- Needed: the closure for the right-hand end of a sheet-metal hood that covers gears and mains wiring. 600 a year.
- Datum: the middle of the hood's open end, at the level of the plate it stands on; y rearward, z up.
- The hood is 2 mm stainless sheet, 300 mm wide and 136 high inside, with 2 mm inside bend radii. Along the bottom, two lips 2 mm thick leave 268 mm between them.
- Outside, the flat web of a bag-feed bracket, 110 mm wide, seats at y -60. Its two M6 bolts pass at z 15 and z 67 into a 16 mm square bar that stands directly behind. The bar carries the bracket's weight down to the plate.
- A rating label, 86 x 52 mm, is glued on outside at y 70, z 69.
- The room is dry and the outside is wiped daily.

Nothing here needs a bend. The bar behind takes the bracket's weight, so the end only has to close the hood and help to hold the bar upright. A flat laser-cut sheet does that.

It is 2 mm stainless 304, the same as the hood, so both edges heat alike when they are welded and the outside needs no paint.

The outline fills the hood's inside: 300 mm wide, with 2 mm corner radii that follow its bends. Above the lips it is 134 mm high. Between them a tongue 268 mm wide goes down another 2 mm to the plate, which closes the gap that the lips' thickness would leave.

Set inside the hood's skin, the sheet finishes flush with its edge. The bracket's web and the label then lie on one flat face. Two 6.6 mm holes pass the M6 bolts with 0.3 mm all round.

The part in CadQuery (millimetres):

```python
"""Right end. The origin is on the sheet's inner face, 69 mm above the brief's datum; x runs rearward, y up and z outward."""

import cadquery as cq

CLEAR = {3: 3.4, 4: 4.5, 5: 5.5, 6: 6.6, 8: 9}  # ISO 273 clearance holes
SEAL_Y = -95
HEAD_FRONT = -187
HEAD_REAR = 117
HEAD_TOP = 1185
PLATE_TOP = 1045
HOUSING_T = 2
HOUSING_LIP = 18
LID_T = 2
ROOF_TOP = HEAD_TOP - LID_T
HEAD_Y = (HEAD_FRONT + HEAD_REAR) / 2
HEAD_D = HEAD_REAR - HEAD_FRONT
HOUSING_H = ROOF_TOP - PLATE_TOP
FEED_BOLTS = (1060, 1112)
bolts = [(SEAL_Y - HEAD_Y, z - PLATE_TOP - HOUSING_H / 2) for z in FEED_BOLTS]

end = (
    cq.Workplane("XY")
    .rect(HEAD_D - 2 * HOUSING_T, HOUSING_H - 2 * HOUSING_T)
    .extrude(HOUSING_T)
    .edges("|Z")
    .fillet(HOUSING_T)
)
tongue = (
    cq.Workplane("XY")
    .center(0, -HOUSING_T)
    .rect(HEAD_D - 2 * HOUSING_LIP, HOUSING_H - 2 * HOUSING_T)
    .extrude(HOUSING_T)
)
holes = cq.Workplane("XY").pushPoints(bolts).circle(CLEAR[6] / 2).extrude(HOUSING_T)

result = end.union(tongue).cut(holes)
```
